Input shaft for the bend reducer of a robot wrist: a belt pulley drives one end, and the reducer's wave generator sits in the middle. It turns at up to 5,500 rpm and passes 2.4 N m at the peak. The generator also thrusts up to 110 N along it, either way.

Levels from the inner end:
- 0 to 5: ball bearing, 8 mm bore, free to slide in its housing
- 22 to 34: wave generator, 11 mm bore with a 4 mm keyway
- 34 to 41: ball bearing, 15 mm bore, held both ways in its housing
- 42.5 to 47.5: rubber lip seal for an 18 mm shaft
- 48 to 57: pulley hub, 10 mm bore with a flat 4 mm from the axis; belt middle at 55

Tightening the pulley must not load a bearing. Grease inside, 1,500 a year.

The diameters step up from the inner end, 8, 10.4, 11, 15 and 18 mm, so generator and bearings all go on from there.

The 18 mm collar, from 41 to 48, does three jobs. It is the seal's track, it backs the 15 mm bearing, and the pulley is clamped against its outer face, so the screw's pull never reaches a bearing. Inward thrust goes through the collar into that bearing, and outward thrust through the generator's hub.

The lip rubs at π × 0.018 × 5,500 / 60 = 5.2 m/s, so the collar is hardened and ground. C45 allows that while the rest stays tough.

The outer stub ends at 56.7, 0.3 short of the hub, so a washer on an M5 end screw presses the pulley. Flat and screw hole leave at least a ring of 8 by 5 mm, where 2.4 N m makes about 28 MPa. The generator's seat is 11.02 mm, a light press, with a keyseat for the torque. The keyseat's cut reaches out to 6 mm from the axis. If it stopped at the bore's nominal 5.5 mm, it would end 0.01 short of the seat's surface and leave a film 0.66 mm wide along its mouth.

The part in FreeCAD (millimetres):

```python
"""Bend shaft, about Z, with its inner end at z = 32: the brief's levels are z less 32."""

import math
import FreeCAD as App
import Part
from FreeCAD import Vector

TIGHT = 0.01  # added to the radius of the generator's seat, and half of it to the tail's diameter
PITCHES = {3: 0.5, 4: 0.7, 5: 0.8, 6: 1, 8: 1.25, 10: 1.5, 12: 1.75, 9.73: 0.907, 16.66: 1.337}


def chamfered(profile):
    """The points of a turned profile of (radius, level) or (radius, level, chamfer)."""
    points = []
    for before, here, after in zip(profile[-1:] + profile, profile, profile[1:] + profile[:1]):
        for other in (before, after) if len(here) > 2 else ():
            share = here[2] / math.dist(here[:2], other[:2])
            points.append(tuple(h + (o - h) * share for h, o in zip(here[:2], other)))
        if len(here) == 2:
            points.append(here)
    return points


def turn(profile):
    points = [Vector(r, 0, h) for r, h in chamfered(profile)]
    section = Part.Face(Part.makePolygon(points + points[:1]))
    return section.revolve(Vector(0, 0, 0), Vector(0, 0, 1), 360)


def drill(d, depth):
    """Diameter and full depth of the drill that goes first."""
    return round(d - PITCHES[d] + 0.01, 1), depth + 2 * PITCHES[d]


def tapped(level, d, depth):
    drill_d, deep = drill(d, depth)
    tip = drill_d / 2 * math.tan(math.radians(20))
    return [
        Part.makeCylinder(d / 2, depth, Vector(0, 0, level - depth)),
        Part.makeCylinder(drill_d / 2, deep, Vector(0, 0, level - deep)),
        Part.makeCone(0, drill_d / 2, tip, Vector(0, 0, level - deep - tip)),
    ]


LEFT_FLOOR = 72
BEARINGS = {"688": (8, 16, 5), "6900": (10, 22, 6), "6902": (15, 28, 7)}
BEND_OUTPUT_Y = 37
BEND_TAIL_Y = BEND_OUTPUT_Y - BEARINGS["688"][2]
BEND_SEAL = (18, 28, 5)


def keyseat(d, key, middle):
    """DIN 6885 keyseat in a shaft, on +x."""
    width, length = key
    floor, r = d / 2 - 0.6 * width, width / 2
    low, high = middle - (length - width) / 2, middle + (length - width) / 2
    outline = Part.Wire([
        Part.LineSegment(Vector(floor, r, low), Vector(floor, r, high)).toShape(),
        Part.Arc(Vector(floor, r, high), Vector(floor, 0, high + r), Vector(floor, -r, high)).toShape(),
        Part.LineSegment(Vector(floor, -r, high), Vector(floor, -r, low)).toShape(),
        Part.Arc(Vector(floor, -r, low), Vector(floor, 0, low - r), Vector(floor, r, low)).toShape(),
    ])
    # the cut runs 0.5 past the nominal surface, so that a press seat keeps no film over it
    return Part.Face(outline).extrude(Vector(0.6 * width + 0.5, 0, 0))


CAP_Y = LEFT_FLOOR + 5
CAP_FLOOR = -11
CIRCLIP_AT = CAP_FLOOR + BEARINGS["6902"][2]
STUB_D = 10
STUB_FLAT = 4
GENERATOR_BORE, GENERATOR_KEY, GENERATOR_Y = 11, (4, 8), (54, CAP_Y + CAP_FLOOR)
BEND_COLLAR, BEND_END = (CAP_Y + CIRCLIP_AT, CAP_Y + 3), 88.7
SEAT_R, STUB_R = GENERATOR_BORE / 2 + TIGHT, STUB_D / 2 - 0.01
BEND_TAIL_R = (BEARINGS["688"][0] + TIGHT / 2) / 2  # the tail is 8 k5
BEND_SHAFT = [
    (0, BEND_TAIL_Y),
    (BEND_TAIL_R, BEND_TAIL_Y, 0.5),
    (BEND_TAIL_R, BEND_OUTPUT_Y),
    (5.2, BEND_OUTPUT_Y),
    (5.2, GENERATOR_Y[0] - 1),
    (SEAT_R, GENERATOR_Y[0]),
    (SEAT_R, GENERATOR_Y[1]),
    (7.5, GENERATOR_Y[1], 0.3),
    (7.5, BEND_COLLAR[0]),
    (BEND_SEAL[0] / 2, BEND_COLLAR[0]),
    (BEND_SEAL[0] / 2, BEND_COLLAR[1], 0.6),
    (STUB_R, BEND_COLLAR[1]),
    (STUB_R, BEND_END, 0.4),
    (0, BEND_END),
]

# end screw
BEND_SHAFT_END = tapped(BEND_END, 5, 10.5)

# keyseat and driving flat
BEND_SHAFT_FLATS = [
    keyseat(GENERATOR_BORE, GENERATOR_KEY, sum(GENERATOR_Y) / 2),
    Part.makeBox(1.5, 18, BEND_END + 4 - BEND_COLLAR[1], Vector(STUB_FLAT, -9, BEND_COLLAR[1])),
]

result = turn(BEND_SHAFT)
for cutter in BEND_SHAFT_END + BEND_SHAFT_FLATS:
    result = result.cut(cutter)
result = result.removeSplitter()
Part.show(result)
```
